Two identical floors, one turned half round, close the equipment bays of a small indoor vehicle between welded side plates 386 mm apart; 200 are needed a year. Measured out from the vehicle's centre and up from the ground, a 4 mm bulkhead stands on the floor with its inner face 152 out and its foot 34 up, a deck begins 273 out with its underside 100 up, and two suspension bars, their tops 27 up, meet the floor's underside, 30 up, through 3 mm shim packs at M6 screws 118 out and 122 to each side, each pulling down 115 N when the vehicle is lifted. One floor carries two motor drivers (M4, 70 x 136, centred 214 out and 112 aside) and a downward loudspeaker (M3, 53 square, 216 out), the other an 8.5 kg battery 104 mm thick, centred 216 out with 8 mm of foam on each face and strap screws (M4) 180 aside.

One blank has to serve both bays, so it carries both hole patterns. I make it from 4 mm S235, laser-cut and bent once, because it is welded on all sides and 4 mm takes tapped M3 and M4 threads.

The outer edge turns up at 280 mm and ends at 100 mm, under the deck, so floor and end wall are one piece. Its inner face at 276 mm backs the battery's foam. The inner edge runs 8 mm past the bulkhead's face, which leaves a ledge for the weld.

Two tongues, 36 mm wide, reach in to the suspension bars. The screw is 26 mm from the root, so the stress is 115 x 26 / 96 = 31 MPa. M6 would get only four threads in this sheet, so each tongue has an 8.7 mm hole for a clinch nut. Twelve 7 mm holes let the loudspeaker's sound out.

The model, in CadQuery:

```python
"""Floor pan. The front pan; the rear one is the same, turned round."""

import math
import cadquery as cq

PLATE = 4
CLINCH = {3: (4.2, 6.3, 1.5), 4: (5.4, 7.9, 2), 5: (6.4, 8.7, 2), 6: (8.7, 11, 4)}  # self-clinching nuts: shank, body, height
FRAME_Y = 193
FLOOR_Z = 30
BULKHEAD_X = 152
BAY_X = 280
CASTOR_H = 100
FLOOR_TOP = FLOOR_Z + PLATE
CARRIER_Y = 122
BAR_W, LOW_BAR_HOLE = 36, 118
BATTERY_X = 216
STRAP_HOLE = 180
DRIVER_AT = (-214, 112)
DRIVER_HOLES = (70, 136)
SPEAKER_X = -216
SPEAKER_HOLES = 53
SPEAKER_PITCH = 12
BOTH = (-1, 1)


def grid(size, x=0, y=0):
    return [(x + i * size[0] / 2, y + j * size[1] / 2) for i in BOTH for j in BOTH]


pan = (
    cq.Workplane("XZ")
    .polyline([
        (-BAY_X, CASTOR_H),
        (-BAY_X, FLOOR_Z),
        (8 - BULKHEAD_X, FLOOR_Z),
        (8 - BULKHEAD_X, FLOOR_TOP),
        (PLATE - BAY_X, FLOOR_TOP),
        (PLATE - BAY_X, CASTOR_H),
    ])
    .close()
    .extrude(FRAME_Y, both=True)
    .edges(cq.selectors.NearestToPointSelector((-BAY_X, 0, FLOOR_Z)))
    .fillet(2 * PLATE)
    .edges(cq.selectors.NearestToPointSelector((PLATE - BAY_X, 0, FLOOR_TOP)))
    .fillet(PLATE)
)

# tongues for the drive units' low bars
tongue_end = 10 - LOW_BAR_HOLE
tongues = (
    cq.Workplane("XY", origin=(0, 0, FLOOR_Z))
    .pushPoints([((tongue_end - BULKHEAD_X) / 2, s * CARRIER_Y) for s in BOTH])
    .rect(tongue_end + BULKHEAD_X, BAR_W)
    .extrude(PLATE)
    .edges("|Z and >X")
    .fillet(4)
)

speaker_grille = [
    (SPEAKER_X + (i - 1.5) * SPEAKER_PITCH * math.sqrt(3) / 2,
     (j - 1) * SPEAKER_PITCH + (SPEAKER_PITCH / 4 if i % 2 else -SPEAKER_PITCH / 4))
    for i in range(4) for j in range(3)
]
driver_screws = [at for s in BOTH for at in grid(DRIVER_HOLES, DRIVER_AT[0], s * DRIVER_AT[1])]

result = (
    pan.union(tongues)
    .copyWorkplane(cq.Workplane("XY", origin=(0, 0, FLOOR_TOP)))
    .pushPoints(speaker_grille)
    .hole(7)
    .pushPoints([(-LOW_BAR_HOLE, s * CARRIER_Y) for s in BOTH])  # clinched
    .hole(CLINCH[6][0])
    .pushPoints(driver_screws)  # tapped
    .hole(4)
    .pushPoints(grid((SPEAKER_HOLES,) * 2, SPEAKER_X))  # tapped
    .hole(3)
    .pushPoints([(-BATTERY_X, s * STRAP_HOLE) for s in BOTH])
    .hole(4)
)
```
